- Takes the forward thrust of a press's crosshead, which slides up and down behind it.
- Datum: x from the press's mid-plane, y from the rear face of the bridge that backs the gib, z above the bench.
- Bridge: face at y 0, from z 367.5 to 411, with two M4 screws from the front at x ±8, z 393.
- Crosshead: alloy steel, front at y 4. Above its floor only two ears touch, from 15.4 to 25.8 mm either side of the mid-plane. Their flat fronts span z 355 to 382.5 with the dies shut, and stand 14 mm higher when open.
- Play wanted: 0.03 mm, set at assembly.
- Thrust: 4.2 kN at z 371.5, dies shut.
- Frame walls at x ±26.
- Greased at assembly; 300 a year.

Thrust peaks with the dies shut, at z 371.5, so the gib has to reach below that height. It runs from z 364 to 400, which also covers the ears when the dies are open.

With the dies shut, each ear touches it over 18.5 x 10.1 mm. 4.2 kN on both is 11 N/mm², which suits greased CuSn12 against steel. The bronze is the piece that wears, and it is the simpler one to replace.

It is a plain block milled from flat bar, 51 mm wide to pass between the walls and, as modelled, 3.97 mm thick. That is its nominal size once fitted: milled to it, the gib would have nothing left to take up the frame's errors, and fitting could only add play. So it must be milled to 4.2 mm, with the extra 0.23 mm on its back. The fitter works its back, not its sliding face, until the crosshead has its 0.03 mm.

The two M4 threads go right through. They lie between the ears, where nothing slides, so they cost no bearing area.

The model, in CadQuery:

```python
"""Crosshead gib. Its back, y = 0, is fitted in the closed frame until the crosshead has its play with the ram upright."""

import cadquery as cq

GAP = 52
GIB_T, GIB_W, GIB_Z, GIB_PLAY, GIB_SCREWS = 4, GAP - 1, (364, 400), 0.03, [(-8, 393), (8, 393)]

gib = (
    cq.Workplane("XZ")
    .moveTo(0, sum(GIB_Z) / 2)
    .rect(GIB_W, GIB_Z[1] - GIB_Z[0])
    .pushPoints(GIB_SCREWS)
    .circle(4 / 2)
    .extrude(-(GIB_T - GIB_PLAY))
)

result = gib
```
